- Carries the shaft of a robot's drive wheel, so that the gearbox behind it gives torque only.
- Datum: the gearbox's face, on the wheel's axis.
- A 6 mm steel axle plate lies on that face, with a 56.3 mm hole. Four M8 screws on a 74 mm circle, at 45° to the vertical, go through it into the gearbox.
- Two bearings 20 × 47 × 14 lie from 0 to 38 mm, with a shaft collar between their inner rings.
- A 25 × 40 × 7 shaft seal keeps floor water out.
- The wheel's hub begins at 52 mm. Its dish leaves 150 mm diameter free round the housing.
- Up to 20 mm from the datum, the chassis comes down to 41 mm above the axis.
- Load at 52 mm: 600 N upward, and 250 N sideways at the tread, 100 mm from the axis.
- 400 a year.

All the round seats must share one axis, so this is a turned part: pilot, bearing bore and seal seat are cut in one chucking. I use 6061 bar and anodise it against floor water.

The 56 mm pilot centres the housing in the axle plate, and an 8 mm flange takes the four screws. The bore of 46.99 mm grips both bearings. A step to the 40 mm seal seat holds them from outside and the gearbox's face from inside, with 0.5 mm to spare, so no ring is needed. The axle plate's thickness sets that play, and rolled 6 mm plate can be 0.3 thin. With only 0.1 to spare, the screws would then squeeze the outer rings together by 0.2, which can overload the balls; and a pilot that ended only 0.2 mm from the gearbox would land on it and hold the flange 0.1 off the plate. So the step lies 38.5 mm from the datum, and the pilot's end 0.5 mm. That leaves 0.2 mm of end play, and 0.2 mm between pilot and gearbox, even with such a plate. The neck is 58 mm thick, which leaves 5.5 mm of wall and room for the screw heads. It ends at 48 mm, 4 short of the hub.

The outer bearing gets 600 × 45 / 24 = 1.1 kN from the weight, and 250 × 100 / 24 = 1.0 kN more from a side push; a 6204 bears that easily.

A full 90 mm flange would hit the chassis when the axle rises. Two flats, 78 mm apart, keep it 39 above the axis.

The part in build123d (millimetres):

```python
"""Bearing housing. The flats on its flange leave room for the axle to rise under the chassis."""

from build123d import *

SHEET = 3
TRACK = 460
GEARBOX_X = 178
BRACKET_T = 6
BEARING_D, BEARING_W, COLLAR_W = 47, 14, 10  # 6204-2RS
BEARING_SPAN = 2 * BEARING_W + COLLAR_W
END_GAP = 0.5  # beyond the bearings, and from pilot to gearbox: the axle plate can be 0.3 thin
SEAL_D = 40
HOUSING_PILOT, HOUSING_BOLTS, HOUSING_FLANGE, HOUSING_D, HOUSING_FLATS = 56, 74, 8, 90, 78
WHEEL_AT = TRACK / 2 - GEARBOX_X
WHEEL_HUB = (WHEEL_AT, WHEEL_AT + 46)  # the wheel is dished over its bearing housing
CUT = Mode.SUBTRACT
SIDES = (-1, 1)
CLEAR = {3: 3.4, 4: 4.5, 5: 5.5, 6: 6.6, 8: 9}


def lifted(spots, height):
    return [at * Pos(0, 0, height) for at in spots]


def ring_of(radius, count, start=0, z=0):
    return [Rot(0, 0, start + 360 * k / count) * Pos(radius, 0, z) for k in range(count)]


def block(x, y, z):
    """A box between the limits in x, y and z."""
    x, y, z = sorted(x), sorted(y), sorted(z)
    return Solid.make_box(x[1] - x[0], y[1] - y[0], z[1] - z[0], Plane((x[0], y[0], z[0])))


def rod(diameter, z0, z1, at=Location()):
    """A cylinder along the place's z axis."""
    return at * Solid.make_cylinder(diameter / 2, abs(z1 - z0), Plane.XY.offset(min(z0, z1)))


def drill(spots, diameter, depth=SHEET + 1, above=1):
    """Cuts holes into the part being built, down from each spot."""
    add([rod(diameter, above, -depth, at) for at in spots], mode=CUT)


def turned(*points):
    """A solid of revolution about z from (diameter, z) points."""
    with BuildPart() as part:
        with BuildSketch(Plane.XZ):
            Polygon(*[(d / 2, z) for d, z in points], align=None)
        revolve(axis=Axis.Z)
    return part.part


DRIVE_BOLTS = ring_of(HOUSING_BOLTS / 2, 4, 45)
HOUSING_END = WHEEL_HUB[0] - 4

d, flange_top, bore, shoulder = HOUSING_D, BRACKET_T + HOUSING_FLANGE, BEARING_D - 0.01, BEARING_SPAN + END_GAP
with BuildPart() as part:
    add(turned((bore + 1, END_GAP), (HOUSING_PILOT - 1, END_GAP), (HOUSING_PILOT, END_GAP + 0.5), (HOUSING_PILOT, BRACKET_T), (d - 1, BRACKET_T), (d, BRACKET_T + 0.5), (d, flange_top - 0.5), (d - 1, flange_top),
               (58, flange_top), (58, HOUSING_END - 1), (56, HOUSING_END), (SEAL_D + 1, HOUSING_END), (SEAL_D, HOUSING_END - 0.5), (SEAL_D, shoulder), (bore, shoulder), (bore, END_GAP + 0.5)))
    add([block((-d, d), (s * HOUSING_FLATS / 2, s * d), (0, flange_top)) for s in SIDES], mode=CUT)
    drill(lifted(DRIVE_BOLTS, flange_top), CLEAR[8], HOUSING_FLANGE + 1)

result = part.part
```
